The roof of an indoor charging cart closes a frame opening of 610 x 560 mm, flush with the frame's top, and carries 150 N of books. From the opening's centre and the top plane, the frame offers 3.3 mm pilot holes for 4.2 mm tapping screws 17 mm down, at 180 mm either way along the long sides and at 0 and 200 mm either way along the short sides; an M5 earth terminal belongs on the right short side, 255 mm to the rear and 12.5 mm down, and a stiffening bar 600 mm long and 64 mm wide lies across the underside. No fixing may show from above, and 3,000 are needed a year.

The panel is a shallow tray of 1.2 mm DC01 steel, punched, folded and powder coated. 3,000 a year doesn't justify a drawing die.

It measures 609.2 x 559.2 mm, which leaves 0.4 mm a side for bend tolerance and powder. Four 25 mm flanges hang inside the frame, so the ten screws go in from within and the top stays plain.

The flange holes are 5 mm for 4.2 mm screws. That gives 0.4 mm of float each way, and the screws draw the flanges out against the frame. The corners are left open, so each flange folds freely and nothing needs welding there. A 5 mm hole in the right flange takes the earth stud.

The flat web leaves 604 mm between the bends, enough for the 600 mm bar that stiffens it against the books.

The part in OpenSCAD (millimetres):

```openscad
/*
Top panel, drawn upside down about the opening's centre: its top is on z = 0,
the flanges rise to +z, the right is at +x and the rear at -y.
*/

$fn = 96;

WIDTH = 700;
DEPTH = 650;
BAR = 45;
T = 1.2;
OPEN_W = WIDTH - 2 * BAR;
OPEN_D = DEPTH - 2 * BAR;
STUD_HOLE = 5;
FLOAT_HOLE = 5;
PANEL_GAP = 0.4;  // on each side of a folded panel, for bends and powder; its screws draw the flanges out
PANEL_LEG = 25;
SCREW_AT = 17;
DECK = [OPEN_W - 2 * PANEL_GAP, OPEN_D - 2 * PANEL_GAP];
DECK_XS = [-180, 180];
DECK_YS = [-200, 0, 200];
PANEL_EARTH_Y = 255;

flat = [for (side = DECK) side - 4 * T];

// A flange along y, with its outside at x = out.
module flange(out, t, length, height) {
    step = 360 / $fn;
    bend = [out - 2 * t, 2 * t];  // centre of the bend

    rotate([90, 0, 0])
        linear_extrude(height = length, center = true)
            polygon(concat(
                [[out - 2 * t - 1, 0]],
                [for (a = [-90:step:0]) bend + 2 * t * [cos(a), sin(a)]],
                [[out, height], [out - t, height]],
                [for (a = [0:-step:-90]) bend + t * [cos(a), sin(a)]],
                [[out - 2 * t - 1, t]]
            ));
}

module sheet() {
    translate([0, 0, T / 2])
        cube([flat[0], flat[1], T], center = true);
    for (way = [0, 180])
        rotate([0, 0, way])
            flange(DECK[0] / 2, T, flat[1], PANEL_LEG);
    for (way = [90, 270])
        rotate([0, 0, way])
            flange(DECK[1] / 2, T, flat[0], PANEL_LEG);
}

// screw holes, through both opposite flanges
module front_back() {
    for (x = DECK_XS)
        translate([x, 0, SCREW_AT])
            rotate([90, 0, 0])
                cylinder(h = DEPTH, d = FLOAT_HOLE, center = true);
}

module sides() {
    for (y = DECK_YS)
        translate([0, y, SCREW_AT])
            rotate([0, 90, 0])
                cylinder(h = WIDTH, d = FLOAT_HOLE, center = true);
}

// earth stud hole, in the right flange only
module earth() {
    translate([DECK[0] / 2, -PANEL_EARTH_Y, PANEL_LEG / 2])
        rotate([0, 90, 0])
            cylinder(h = 4 * T, d = STUD_HOLE, center = true);
}

difference() {
    sheet();
    front_back();
    sides();
    earth();
}
```
